Two sealed 6002 bearings (15 × 32 × 9 mm) carry a small tool spindle in one plain bore, and this ring keeps their outer rings apart. The inner rings are held 5 mm apart by a sleeve of Ø19.5 on the spindle, which turns inside this ring; above the upper bearing a lip with a Ø28 opening bears on the outer ring only. The ring must slide into the 32 mm bore by hand between the two bearings, and 60 are needed a year.

Only the bearings' outer rings may touch this spacer, so it is a thin sleeve. It is turned from 6061 bar, parted off and faced to 5 mm, the same length as the inner sleeve. A difference between the two lengths would load the bearings along their axis or leave them loose.

The outside is 31.9 mm. In a bore that grips the bearings, almost 0.1 mm of play lets the ring drop in without a press. The bore is 28 mm, like the lip above, so both ends of the upper outer ring are held over the same width. It leaves a wall of 1.95 mm and stands more than 4 mm clear of the turning sleeve all round.

CAD program (OpenSCAD, mm):

```openscad
// Outer spacer.

$fn = 96;

BEARING_D = 32;
SPACER_L = 5;
OUTER_SPACER_BORE = 28;
SPACER_PLAY = 0.1;

eps = 0.01;

outside = BEARING_D - SPACER_PLAY;
bore = OUTER_SPACER_BORE;

difference() {
    cylinder(d = outside, h = SPACER_L);
    translate([0, 0, -eps])
        cylinder(d = bore, h = SPACER_L + 2 * eps);
}
```
